This cover encloses a printer's head and holds its two fans and its cable socket. From the nozzle's axis at the beam's mid-height, a bracket's top is 35.5 mm up with M3 threads 11.5 mm behind, at 7.5 left and 4 right; the heat sink fills 10 mm to each side and 11 forward, from 7.5 below to 28 above, with a tube fitting 11.5 mm across rising from it. A 40 × 10 mm fan (holes on 32 mm) blows on the sink from the left, centred 1 mm forward and 13 up; a 40 × 10 mm blower (holes on 35 mm, 28 mm outlet down) stands outside on the right, its mounting face centred 16.8 mm right, 1 forward and 14.5 up, top leaning 12° inward, above a scoop, 28 mm wide inside and open toward the nozzle, that needs closing; the hot block's silicone sleeve reaches 10 mm right, from 10.5 to 29.2 below; the snap-in socket (13.4 × 7.6 mm, 13 deep) belongs 34 mm behind, between wheels 17 mm apart; 2,000 yearly.

Walls that carry fans, close to a hot block, suit thin steel: 1 mm DC01, laser-cut, folded four times and powder coated. Left wall, roof and leaning right wall all fold back from a plain front.

The left wall stands 26.5 mm out. With its 10 mm fan inside, 5.5 mm remains to the sink's fins, and five slots let air in. The right wall leans 12° to carry the blower on its outer face.

Below the blower's outlet a tongue, 27.4 mm wide and 21 mm long, folds in by 38°. It closes the scoop's open side, so no further piece is needed. Its tip passes 0.9 mm from the hot block's sleeve.

The roof rests on the bracket under two M3 screws and has a 12.5 mm hole for the tube fitting. It narrows to 19.2 mm behind the head and runs on to hold the socket, whose body passes down between the wheels.

The tongue is folded first, while the blank is flat, and the second wall needs a gooseneck punch.

The part in CadQuery (millimetres):

```python
"""Shroud. A plain front with three walls folded back: the sink fan is inside the left one, the blower on the leaning one.
A tongue of that wall closes the air scoop; the roof runs on to the rear and holds the head's socket.
The origin is at the beam's mid-height, 63 mm behind the nozzle's axis; X points right and Y to the rear."""

import math
import cadquery as cq

SHEET, SHEET_R = 1, 1  # covers: thickness, inner bend radius
SHEET_BEND = SHEET + SHEET_R
CLEAR = {2: 2.4, 3: 3.4, 4: 4.5, 5: 5.5}  # clearance holes
FAN = 40
FAN_HOLES = 32
BLOWER_HOLES = 35
NOZZLE_Y = -63
SHROUD_LEFT, SHROUD_RIGHT, SHROUD_FOOT, SHROUD_TOP, SHROUD_LEAN = -26.5, 22, -10, 36.5, math.radians(12)
SHROUD_FRONT, SHROUD_REAR = -86, -44
SHROUD_SCREWS = [(-7.5, -51.5), (4, -51.5)]
HEAD_SOCKET = (13.4, 7.6, 13)
HEAD_SOCKET_Y = -29
SINK_FAN_AT = (-64, 13)
BLOWER_PLANE = cq.Plane(
    origin=(SHROUD_RIGHT - 25 * math.sin(SHROUD_LEAN), SINK_FAN_AT[0], SHROUD_FOOT + 25 * math.cos(SHROUD_LEAN)),
    xDir=(0, 1, 0),
    normal=(math.cos(SHROUD_LEAN), 0, math.sin(SHROUD_LEAN)),
)
BLOWER_OUTLET, DUCT_ROOT = 28, -FAN / 2 - SHEET
SCOOP_T = 1.2
TONGUE = (38, 21)
BLOWER_LEAD = (13, -6)  # hole behind the blower


def grid(size, centre=(0, 0)):
    """The four corners of a hole pattern."""
    w, h = size if isinstance(size, tuple) else (size, size)
    return [(centre[0] + i * w / 2, centre[1] + j * h / 2) for i in (-1, 1) for j in (-1, 1)]


X, Y, Z = cq.Vector(1, 0, 0), cq.Vector(0, 1, 0), cq.Vector(0, 0, 1)


def bend(a, b, out, turn, t, r, angle=90):
    """The bend that carries a sheet on from its edge a-b, on the inner face, and curls toward turn."""
    a, b = cq.Vector(a), cq.Vector(b)
    axis = out.cross(turn)
    length = (b - a).dot(axis)
    return (
        cq.Workplane(cq.Plane(a, axis, -out))
        .polyline([(0, 0), (length, 0), (length, -t), (0, -t)])
        .close()
        .revolve(angle, (0, r), (1, r))
    )


def grille(wall, centre):
    """Cuts five slots over a 40 mm fan."""
    for step in range(-2, 3):
        length = round(2 * math.sqrt(17 ** 2 - (6 * step) ** 2))
        wall = wall.pushPoints([(centre[0], centre[1] + 6 * step)]).slot2D(length, 4).cutBlind(SHEET)
    return wall


def folded(plane, v, angle):
    """The inner face of a cover sheet that lies on a plane, runs along -Y as far as v, and is bent toward -Z there."""
    return (
        cq.Workplane(plane)
        .transformed(rotate=(angle, 0, 0), offset=(0, v, -SHEET_R))
        .transformed(offset=(0, 0, SHEET_R))
    )


def edge_x(z):
    return SHROUD_RIGHT - SHEET_BEND / math.cos(SHROUD_LEAN) - (z - SHROUD_FOOT) * math.tan(SHROUD_LEAN)


lean = BLOWER_PLANE
inside, root, left, top = SHROUD_FRONT + SHEET, SHROUD_FRONT + SHEET_BEND, SHROUD_LEFT + SHEET_BEND, SHROUD_TOP - SHEET_BEND
low = cq.Vector(edge_x(SHROUD_FOOT), inside, SHROUD_FOOT)
high = cq.Vector(edge_x(top - SHEET), inside, top - SHEET)
roof = (left + SHEET, edge_x(top) - SHEET)

front = (
    cq.Workplane("XZ", origin=(0, inside, 0))
    .polyline([(left, SHROUD_FOOT), (low.x, low.z), (high.x, high.z), (roof[1], top), (roof[0], top), (left, top - SHEET)])
    .close()
    .extrude(SHEET)
)

left_wall = (
    cq.Workplane("YZ", origin=(SHROUD_LEFT, 0, 0))
    .polyline([(root, SHROUD_FOOT), (SHROUD_REAR, SHROUD_FOOT), (SHROUD_REAR, top - SHEET), (root, top - SHEET)])
    .close()
    .extrude(SHEET)
    .edges("|X and >Y")
    .fillet(2)
    .pushPoints(grid(FAN_HOLES, SINK_FAN_AT))
    .circle(CLEAR[3] / 2)
    .cutBlind(SHEET)
)
left_wall = grille(left_wall, SINK_FAN_AT)

ledge, end = HEAD_SOCKET[0] / 2 + 3, HEAD_SOCKET_Y + HEAD_SOCKET[1] / 2 + 3
roof_sheet = (
    cq.Workplane("XY", origin=(0, 0, SHROUD_TOP))
    .polyline([(roof[0], root), (roof[1], root), (roof[1], end), (-ledge, end), (-ledge, SHROUD_REAR), (roof[0], SHROUD_REAR)])
    .close()
    .extrude(-SHEET)
    .edges("|Z and (not <Y)")
    .fillet(2)
    .pushPoints(SHROUD_SCREWS)
    .circle(CLEAR[3] / 2)
    .cutBlind(-SHEET)
    .pushPoints([(0, NOZZLE_Y)])
    .circle(12.5 / 2)
    .cutBlind(-SHEET)
    .pushPoints([(0, HEAD_SOCKET_Y)])
    .rect(HEAD_SOCKET[0] + 0.2, HEAD_SOCKET[1] + 0.2)
    .cutBlind(-SHEET)
)

v0, v1 = (lean.toLocalCoords(p).y for p in (low, high))
u0, u1 = root - lean.origin.y, SHROUD_REAR - lean.origin.y
half, notch = BLOWER_OUTLET / 2 - 0.3, -BLOWER_OUTLET / 2 - SCOOP_T - 0.5
under = cq.Plane(lean.toWorldCoords((0, 0, -SHEET)), lean.xDir, lean.zDir)
blower_wall = (
    cq.Workplane(lean)
    .polyline([
        (u0, v0), (notch, v0), (notch, -FAN / 2), (-half, -FAN / 2), (-half, DUCT_ROOT),
        (half, DUCT_ROOT), (half, -FAN / 2), (u1, -FAN / 2), (u1, v1), (u0, v1),
    ])
    .close()
    .extrude(-SHEET)
    .edges(">Y")
    .edges(cq.selectors.ParallelDirSelector(lean.zDir))
    .fillet(2)
    .pushPoints(grid(BLOWER_HOLES))
    .circle(CLEAR[2] / 2)
    .cutBlind(-SHEET)
    .pushPoints([BLOWER_LEAD])
    .circle(4 / 2)
    .cutBlind(-SHEET)
)

tongue_root = [under.toWorldCoords((u, DUCT_ROOT, 0)) for u in (-half, half)]
tongue = (
    folded(under, DUCT_ROOT, TONGUE[0])
    .moveTo(0, -TONGUE[1] / 2)
    .rect(2 * half, TONGUE[1])
    .extrude(SHEET)
)

shroud = (
    front
    .union(bend((left, inside, SHROUD_FOOT), (left, inside, top - SHEET), -X, Y, SHEET, SHEET_R))
    .union(left_wall)
    .union(bend((roof[0], inside, top), (roof[1], inside, top), Z, Y, SHEET, SHEET_R))
    .union(roof_sheet)
    .union(bend(low, high, lean.zDir, Y, SHEET, SHEET_R))
    .union(blower_wall)
    .union(bend(*tongue_root, -lean.yDir, -lean.zDir, SHEET, SHEET_R, TONGUE[0]))
    .union(tongue)
)

result = shroud
```
